- Keeps a 10 mm safety rope on top of a curved steel tube, 60 × 8, just before the rope turns off sideways toward the middle of a treadmill's fall-arrest arch.
- The rope runs along the tube, about 12 above its crest.
- When a fall is caught, the taut rope turns here by about 54 degrees and pulls on the guide with up to 2.5 kN, mostly across the tube.
- The rope is renewed by threading its plain tail through; it must slide without chafing.
- The tube is highly stressed: one drilled hole at most.
- It must sit at the right place and angle without a fixture.
- 100 a year.

A round rod is already smooth for the rope, so the guide is a staple of 10 mm S235 rod, bent round one pin. At a hundred a year that needs no special tool.

The eye is 20 inside, twice the rope, and its centre stands 8 above the tube's crest. Both legs splay 23 degrees, so they point at the tube's axis and meet its skin square, with no gap over 0.5 for the weld all round.

Only one leg enters the tube. It reaches 12 in, through the 8 mm wall, and sets the place in a single radial hole. The other stands on the skin, and both seat fully only when the staple is square across the tube.

The 2.5 kN act about 14 mm over the feet of the legs. Shared by two legs that is 18 N m each, and a 10 mm rod has 98 mm³: about 183 MPa, under the yield of 235 even without the stiffness of the closed top.

The part in build123d (millimetres):

```python
"""Rope guide."""

import math
from build123d import *

TUBE_D = 60
GUIDE_ROD, GUIDE_R, GUIDE_RISE, GUIDE_SUNK = 10, 15, 8, 12
GUIDE_SPLAY = math.degrees(math.asin(GUIDE_R / (TUBE_D / 2 + GUIDE_RISE)))  # both legs point at the tube's axis, and so meet its skin square
GUIDE_LEG = GUIDE_R / math.tan(math.radians(GUIDE_SPLAY)) - TUBE_D / 2


def polar(centre, radius, angle):
    return centre[0] + radius * math.cos(math.radians(angle)), centre[1] + radius * math.sin(math.radians(angle))


GUIDE_TIP = Plane(Pos(0, 0, -TUBE_D / 2) * Rot(0, GUIDE_SPLAY, 0)).offset(TUBE_D / 2 - GUIDE_SUNK)  # the long leg's end, 12 inside the tube's skin

axis = (0, -TUBE_D / 2)
with BuildPart() as staple:
    with BuildLine(Plane.XZ):
        Line(*[polar(axis, TUBE_D / 2 + out, 90 - GUIDE_SPLAY) for out in (-GUIDE_SUNK, GUIDE_LEG)])
        CenterArc((0, GUIDE_RISE), GUIDE_R, -GUIDE_SPLAY, 180 + 2 * GUIDE_SPLAY)
        Line(*[polar(axis, TUBE_D / 2 + out, 90 + GUIDE_SPLAY) for out in (GUIDE_LEG, 0)])
    with BuildSketch(GUIDE_TIP):
        Circle(GUIDE_ROD / 2)
    sweep()

result = staple.part
```
